- Two screened data cables lie side by side on a bare zinc-coated shelf, their foil folded back over the jacket. This part presses both on the shelf to earth them.
- Datum: an M3 nut in the shelf, midway between the cables. The cables run along y, about 8 mm to either side.
- Cables: 5.5 to 8 mm across, in any mix.
- Force: steady, and gentle enough not to crush the pairs, however hard the screw is tightened.
- Screw: M3 pan head, 5.6 mm across, driven from above.
- Room: 8 mm along the cable to the front, 15 to the rear, 27 above the shelf. The next clamp's nut is 32.6 mm to the side, so each clamp, with its arms spread by the cables, has 16.3 to either side of its own nut.
- Indoor air up to 70 °C; the force must last for years.
- 360,000 a year.

A plain saddle would turn screw torque straight into cable pressure. Here the foot seats metal to metal on the shelf, and only the sprung legs and arms touch the cables.

It is one strip of 301 stainless spring steel, 0.4 thick and 12 wide, from a progressive die, then tumbled to take off the sharp edges. The foot has a flat of 5.6 for the screw head and a 3.4 hole. From each end a leg rises to 18, turns over, and comes down outside as an arm that ends in a lip sloping outward at 45 degrees. The lip pushes its cable down on the shelf and in against the leg.

The long way up and down keeps the spring soft, which the range needs: a 5.5 cable overlaps the free lip by 0.9, an 8 one by 3.9. I estimate 6 to 23 N over that range, to be tested. All bends have a radius of 1.6, four times the thickness, so that the hard strip doesn't crack.

CAD program (CadQuery, mm):

```python
"""Screen clamp."""

import cadquery as cq

M3_CLEAR = 3.4
CLAMP_T = 0.4
CLAMP_W = 12
CLAMP_R = 1.6
CLAMP_FOOT, CLAMP_H, CLAMP_BOW, CLAMP_KNEE, CLAMP_LIP = 4.6, 18, 4.2, (8.2, 5), 3.2


def clamp_line():
    x, z = CLAMP_KNEE
    half = [(CLAMP_FOOT, CLAMP_T / 2), (CLAMP_FOOT, CLAMP_H), (CLAMP_FOOT + CLAMP_BOW, CLAMP_H), (x, z), (x + CLAMP_LIP, z - CLAMP_LIP)]
    return [(-x, z) for x, z in reversed(half)] + half


def bent(line, t, radius):
    """Section of a sheet along a middle line, with one inside radius."""
    r = radius + t / 2
    points = [cq.Vector(x, z) for x, z in line]
    dirs = [(b - a).normalized() for a, b in zip(points, points[1:])]
    normals = [cq.Vector(-d.y, d.x) for d in dirs]

    # Points of the middle line with their normals, three for each bend
    middle = [(points[0], normals[0])]
    for i, corner in enumerate(points[1:-1]):
        n0, n1 = normals[i], normals[i + 1]
        n_mid = (n0 + n1).normalized()
        turn = r if dirs[i].cross(dirs[i + 1]).z > 0 else -r
        centre = corner + n_mid * (turn / n_mid.dot(n0))
        middle += [(centre - n * turn, n) for n in (n0, n_mid, n1)]
    middle.append((points[-1], normals[-1]))

    left = [(p + n * (t / 2)).toTuple()[:2] for p, n in middle]
    right = [(p - n * (t / 2)).toTuple()[:2] for p, n in middle]

    section = cq.Workplane("XZ").moveTo(*right[0])
    for side in (left, right[::-1]):
        section = section.lineTo(*side[0])
        for i in range(1, len(side) - 1, 3):
            section = section.lineTo(*side[i]).threePointArc(side[i + 1], side[i + 2])
        section = section.lineTo(*side[-1])
    return section.close()


clamp = bent(clamp_line(), CLAMP_T, CLAMP_R).extrude(CLAMP_W / 2, both=True)
clamp = clamp.cut(cq.Workplane("XY").circle(M3_CLEAR / 2).extrude(CLAMP_H / 2, both=True))

result = clamp
```
